In a truck's reach scissor, two pairs of arms cross, and one shaft joins all four. It is the scissor's most heavily loaded joint.

Measured from the middle plane, the inner pair lies from 150.5 to 180.5 on each side and the outer pair from 187 to 217. With 1,000 kg at full reach, each side passes about 42 kN from one arm to the other. The arms swing about 100 degrees against each other at every pallet. The outer pair turns on the shaft in dry metal-polymer bushes, 30 long; the bores will be made to suit your diameter.

Outside each outer arm come 4 mm of shims and 0.5 of play, then a cap with one M10 screw that keeps the stack together. When the scissor folds, two cylinders of 50 diameter come within 51.8 of the shaft, axis to axis. We need 150 a year.

From arm to arm the force steps sideways by 36.5 mm, so the shaft bends with 42 x 36.5 = 1,530 N m. At 35 mm diameter that would be 364 MPa, rising and falling with every pallet. At 45 it is about 172. The folded cylinders allow little more: 51.8 - 25 - 22.5 leaves 4 mm.

The bushes then see 42,000 / (45 x 30) = 31 MPa. They run dry, so the surface must be hard and smooth. I take 42CrMo4, sawn from the next bar size and rough-ground. It is hardened, straightened and ground to 44.96, a running fit in the 45 mm bores.

The length is 443: 217 + 4 + 0.5 to each side, so the caps close on the shaft's ends and not on the arms. Each end has an M10 thread, 22 deep, and a small chamfer that helps it through four bores. There are no shoulders, so it slides in from either side.

The part in build123d (millimetres):

```python
"""Crossing shaft."""

from build123d import *

SIDES = (-1, 1)
X, Y, Z = Vector(1, 0, 0), Vector(0, 1, 0), Vector(0, 0, 1)
END_PLAY = 0.5
ARM_T = 30
BUSH_FLANGE, JOINT_SHIM = 2, 4  # these set the gap between the arms at their other joints; on this shaft the shims lie only under each cap, picked from 0.5 to 7.5 to leave END_PLAY
ARM_GAP = BUSH_FLANGE + JOINT_SHIM + END_PLAY
OUTER_ARM_Y = 187
MIDDLE_ARM_Y = OUTER_ARM_Y - ARM_T - ARM_GAP
CROSS_D = 45


def at(origin, z_dir=Z, x_dir=None):
    z_dir = Vector(z_dir)
    return Location(Plane(origin, x_dir=x_dir or (Y if abs(z_dir.normalized().X) > 0.99 else (X - z_dir.normalized() * z_dir.normalized().X)), z_dir=z_dir))


def outline(points, radius=0):
    """A polygon with its corners rounded."""
    turning = sum(a[0] * b[1] - a[1] * b[0] for a, b in zip(points, [*points[1:], points[0]]))
    with BuildSketch() as sketch:
        Polygon(*(points if turning > 0 else points[::-1]), align=None)
        if radius:
            fillet(sketch.vertices(), radius)
    return sketch.sketch


def turned(profile):
    """The (radius, height) profile standing in the XZ plane, ready to revolve about Z."""
    return Plane.XZ * outline(profile)


def drill_hole(d, depth):
    """What a twist drill takes away below z = 0, with its point."""
    return lathed([(0, 0), (d / 2, 0), (d / 2, -depth), (0, -depth - 0.3 * d)])


def stepped(steps, edge=0.5):
    """The outside of a turned piece as (radius, z) points, with its outer edges broken and a lead-in at each fit."""
    points, z = [], 0
    sizes = [0, *(d for d, _ in steps), 0]
    for before, (d, length), after in zip(sizes, steps, sizes[2:]):
        r = d / 2
        points += [(r - edge, z), (r, z + edge)] if d - before > 3 * edge else [(r, z)]
        z += length
        points += [(r, z - edge), (r - edge, z)] if d - after > 3 * edge else [(r, z - 2 * (d > after))]
    return points


CAP_THREAD = (10, 22)
TOP_SHAFT_Y, CROSS_SHAFT_Y = (y + ARM_T + END_PLAY + JOINT_SHIM for y in (MIDDLE_ARM_Y, OUTER_ARM_Y))
SHAFT_FIT = 0.04  # f7; the shaft is ground from the next bar size


def shaft_profile(d, half):
    return [(r, z - half) for r, z in stepped([(d, 2 * half)], 0.4)]


def lathed(profile):
    with BuildPart() as piece:
        revolve(turned(profile), Axis.Z)
    return piece.part


d = CROSS_D - SHAFT_FIT
half = CROSS_SHAFT_Y
thread = CAP_THREAD
socket = None

with BuildPart() as shaft:
    revolve(turned([*shaft_profile(d, half), (0, half), (0, -half)]), Axis.Z)
    with Locations(*(at((0, 0, s * half), Z * s) for s in SIDES)):
        Hole(thread[0] / 2, thread[1])
        if socket:
            add(drill_hole(*socket), mode=Mode.SUBTRACT)

result = shaft.part
```
